Each phase of a plug-in breaker unit takes its current from an upright round bus bar through one spring jaw, pushed on from the front. Heights are from the jaw's seat, toward the bar.
- Bar: 16 mm diameter, centre 42 mm above the seat. It moves up to 2 mm lengthwise with heat, and the jaw must go with it.
- Contact force: about 60 N on each side of the bar. Push-on force: at most about 120 N.
- Holder: an insulating guide 11.5 mm wide and 32.5 mm long, along the bar, roofed 1.9 mm above the seat at its ends. Between them is an opening 25.8 mm wide and 21.2 mm along the bar. At one end a notch for the lead, 7.6 mm wide, cuts through the roof's underside and reaches 7.5 mm above the seat.
- Lead: 8 AWG copper, welded on 13 mm from the jaw's centre along the bar.
- Duty: 20 A at 600 V, 14 kA fault, indoors, 40 °C air.
- Quantity: 9,000 a year.

A one-piece U can be both spring and conductor if its metal does both jobs. Beryllium copper does; it is stamped in a progressive die, which 9,000 a year will pay for, and tinned.

The knees stand 11.5 mm apart, so a 16 mm bar spreads each arm about 2.2 mm. With 1.6 mm strip and 40 mm of arm that gives roughly 60 N. The root then sees 60 x 40 / (18 x 1.6² / 6) = 312 MPa, which would leave plain copper permanently bent. The arms taper from 18 to 11 mm wide, so they flex along their length and not only at the root.

The tips flare to a mouth of about 22.7 mm, which finds a bar up to 3 mm off centre.

Two tabs make the base 30 mm long. In the 32.5 mm guide they leave 2.5 mm of float for the bar's 2 mm, and the roof over them holds the jaw when the unit is pulled off. One tab takes the lead. They are 10 mm wide, just inside the bends.

The part in CadQuery (millimetres):

```python
"""Jaw. Its knees grip the bar across its centre, and it floats along the bar as that grows with heat."""

import cadquery as cq

JAW_T = 1.6
JAW_GAP = 11
JAW_L = 30


def bent(points, t, lo, hi, r):
    """Sheet of thickness t along a middle line, with inside radius r."""
    points = [cq.Vector(*p) for p in points]
    runs = [(b - a).normalized() for a, b in zip(points, points[1:])]
    normals = [cq.Vector(-d.y, d.x, 0) for d in runs]
    mitres = [(m + n) * (1 / (1 + m.dot(n))) for m, n in zip(normals, normals[1:])]
    shifts = [normals[0], *mitres, normals[-1]]
    left = [p + s * (t / 2) for p, s in zip(points, shifts)]
    right = [p - s * (t / 2) for p, s in zip(points, shifts)]

    sheet = (
        cq.Workplane("XZ")
        .workplane(offset=lo)
        .polyline([(v.x, v.y) for v in left + right[::-1]])
        .close()
        .extrude(hi - lo)
    )
    for m, n, a, b in zip(normals, normals[1:], left[1:], right[1:]):
        inside, outside = (a, b) if m.cross(n).z > 0 else (b, a)
        for corner, radius in ((inside, r), (outside, r + t)):
            nearest = cq.selectors.NearestToPointSelector((corner.x, -(lo + hi) / 2, corner.y))
            sheet = sheet.edges("|Y").edges(nearest).fillet(radius)
    return sheet


def both(points):
    """A right half and its mirror image."""
    return [*points, *[(-u, v) for u, v in reversed(points)]]


sheet = bent(both([(12, 50), ((JAW_GAP + JAW_T) / 2, 42), (12, JAW_T / 2)]), JAW_T, -9, 9, r=3 * JAW_T)
profile = (
    cq.Workplane("YZ")
    .workplane(offset=-15)
    .polyline(both([(9, 0), (9, 8), (5.5, 36), (5.5, 52)]))
    .close()
    .extrude(30)
)
slab = cq.Workplane("XY").box(10, JAW_L, JAW_T, centered=(True, True, False))
hole = cq.Workplane("XY").circle(3 / 2).extrude(JAW_T)

result = sheet.intersect(profile).union(slab).cut(hole)
```
